Weed and fingers must be kept out of the inlet of a boat thruster, which draws water through a ring-shaped opening between a 42 mm hub and a duct lip 84 mm across inside and just under 90 mm outside. The guard is clamped between two flat hub faces, 4 mm ahead of the lip, by two M3 screws at 13 mm radius on one diameter; a shaft collar 12 mm across turns in the centre, and a fixed cable entry of 9.4 mm passes at 11.8 mm radius, a quarter turn from the screws. Nothing may stand out more than 50 mm from the axis, nor touch a fixed post that ends 47 mm from it, right over the guard. When weed blocks it, up to 60 N of thrust may bear on it, a 12 mm probe must not pass, and the flow should suffer little; 400 a year.

A guard is a trade between openings and flow. I cut it from 2 mm sheet as a 90 mm disc: a hub, eight spokes 2 mm wide, a ring between 31 and 33 mm radius, and a rim that covers the duct's lip. The radial gaps are 10 and 9.5 mm, so the 12 mm probe stops, while bars block about 17% of the inlet.

The worst load is 60 N, all at the rim. Each spoke then takes 7.5 N at 22.8 mm from the hub: 171 N mm / 1.33 mm³ = 128 MPa. That is within 316 stainless, but more than most plastics stand for long. 316 also stands river water without paint that weed would scrape off.

In the hub a 16 mm hole leaves 2 mm round the collar. A 10 mm slot joins it for the cable entry, and two 3.4 mm holes pass the clamping screws. It is laser-cut, tumbled so that edges do not snag line, and passivated.

The part in CadQuery (millimetres):

```python
"""Weed guard. z = 0 is its aft face, 4 mm ahead of the duct's lip, and z points forward along the axis."""

import math
import cadquery as cq

SIDES = (-1, 1)  # the two screws, either way from the cable entry
POD_D = 42
GUARD_D, GUARD_T = 90, 2
NOSE_SCREW_R = 13
LEAD_ANGLE = 45
LEAD_R = 11.8
LEAD_HOLE = 10
COLLAR_D = 12


def cos(degrees):
    return math.cos(math.radians(degrees))


def sin(degrees):
    return math.sin(math.radians(degrees))


def polar(radius, angle):
    return radius * cos(angle), radius * sin(angle)


NOSE_SCREWS = [polar(NOSE_SCREW_R, LEAD_ANGLE + side * 90) for side in SIDES]


def lead_way(z):
    """The slot, from the centre outward, that the fixed cable entry passes."""
    return (
        cq.Workplane("XY", origin=(0, 0, z))
        .pushPoints([polar(LEAD_R / 2, LEAD_ANGLE)])
        .slot2D(LEAD_R + LEAD_HOLE, LEAD_HOLE, LEAD_ANGLE)
    )


guard = cq.Workplane("XY").circle(GUARD_D / 2).circle(GUARD_D / 2 - 2.5).extrude(GUARD_T)
spoke = cq.Workplane("XY").rect(GUARD_D - 2, 2).extrude(GUARD_T)
for angle in range(0, 180, 45):
    guard = guard.union(spoke.rotate((0, 0, 0), (0, 0, 1), angle))

guard = (
    guard
    .union(cq.Workplane("XY").circle(33).circle(31).extrude(GUARD_T))
    .union(cq.Workplane("XY").circle(POD_D / 2).extrude(GUARD_T))
    .cut(cq.Workplane("XY").circle(COLLAR_D / 2 + 2).extrude(GUARD_T))
    .cut(cq.Workplane("XY").pushPoints(NOSE_SCREWS).circle(3.4 / 2).extrude(GUARD_T))
    .cut(lead_way(0).extrude(GUARD_T))
)

result = guard
```
